On one side of each robot link, the skin's cheek has an opening so that the skin can be lifted past the finished joint. This piece closes it and covers the joint's angle sensor.

Take x outward from the cheek's outer face, y forward and z up from the joint axis. The cheek is 5.5 mm thick, with a 19.4 mm hole round the axis. It is cut away ahead of y 0 below the axis, and ahead of y −7.6 above it. The closed cheek should end in an 11.5 mm radius round the joint, with its top at z 11.5 and the link's 8 mm edge rounding.

The sensor board is 18.4 × 11.5 mm, its corners rounded to 5.7 mm so that its ends are nearly half round, with its outer face at x −2.1. Its screw heads, 7.25 mm above and below the axis, reach x −0.8.

In the smallest pipe the wall has a 50 mm radius about a line 27.2 mm from the joint axis, and the cheek's face is 28.5 mm from the wheel's middle. Knocks and drips only; forty a year; removable for service.

Cap and missing piece of cheek are printed as one, in resin, so a single part closes the opening. Its hollow lies on the supports, and it is painted.

The filler is as thick as the cheek, 5.5 mm, follows the 11.5 mm outline and leaves a 0.15 mm joint line. Its 19 mm bore passes the sensor board with 0.3 mm at each end.

The cap is 22 mm across and overlaps the hole's edge by 1.3 mm all round. A short spigot, 19.1 mm across, centres it and stops 0.1 mm above the screw heads. The roof is 1.2 mm thick.

The pipe wall limits the height. At 3 mm proud, with a 0.7 mm rounded edge, the boss comes to 49.2 mm from the pipe's centre, which leaves 0.8 mm in the smallest bore.

It has no screw holes: a bead of silicone holds it, and it can be prised off.

The part in CadQuery (millimetres):

```python
"""Link boss. Here z runs outward from the wheel's middle, with the cheek's outer face at z 28.5; x is forward and y up from the joint axis."""

import math
import cadquery as cq

HALF_W = 28.5
HALF_H = 16
CORNER_R = 8
FORK_X = (-24.5, 23)  # inner faces of the cheeks
GUARD_Y = -14
LINK_CHEEK_R = 11.5
LINK_BOSS = (22, 3)
BOSS_BORE = 19.4
GATE_Y, GATE_GAP = -7.6, 0.15  # the geared cheek is open past the joint's sensor, and its boss fills that gate


def cheek(radius):
    """A forked module from the side: round about the joint, widening to the section's height."""
    angle = math.atan2(-HALF_H, GUARD_Y) + math.acos(radius / math.hypot(GUARD_Y, HALF_H))
    return (
        cq.Workplane("XY", origin=(0, 0, FORK_X[1]))
        .moveTo(0, radius)
        .lineTo(GUARD_Y, radius)
        .lineTo(GUARD_Y, -HALF_H)
        .lineTo(radius * math.cos(angle), radius * math.sin(angle))
        .threePointArc((radius, 0), (0, radius))
        .close()
        .extrude(HALF_W - FORK_X[1])
    )


def cheek_gate(gap=0):
    """The part of the geared cheek that is its boss's, so that the shell passes the joint's sensor, rising from below."""
    far = HALF_H + 1
    return (
        cq.Workplane("XY", origin=(0, 0, FORK_X[1]))
        .polyline([(gap, -far), (far, -far), (far, far), (GATE_Y + gap, far), (GATE_Y + gap, gap), (gap, gap)])
        .close()
        .extrude(HALF_W - FORK_X[1])
    )


def boss(d, height, radius):
    """The round cap over a joint's sensor, with the part of the cheek that fills the gate."""
    spigot = BOSS_BORE / 2 - GATE_GAP
    bore = cq.Workplane("XY", origin=(0, 0, FORK_X[1])).circle(spigot - 0.05).extrude(HALF_W - FORK_X[1])
    section = (
        cq.Workplane("YZ")
        .rect(2 * HALF_H, 2 * HALF_W)
        .extrude(HALF_H, both=True)
        .edges("|X")
        .fillet(CORNER_R)
    )
    cap = (
        cq.Workplane("XZ")
        .polyline([
            (0, HALF_W + height), (d / 2, HALF_W + height), (d / 2, HALF_W), (spigot, HALF_W), (spigot, HALF_W - 0.7),
            (BOSS_BORE / 2 - 1.3, HALF_W - 0.7), (BOSS_BORE / 2 - 1.3, HALF_W + height - 1.2), (0, HALF_W + height - 1.2),
        ])
        .close()
        .revolve(360, (0, 0), (0, 1))
        .edges(">Z")
        .fillet(0.7)
    )
    return cheek(radius).intersect(cheek_gate(GATE_GAP)).cut(bore).intersect(section).union(cap)


result = boss(*LINK_BOSS, LINK_CHEEK_R)
```
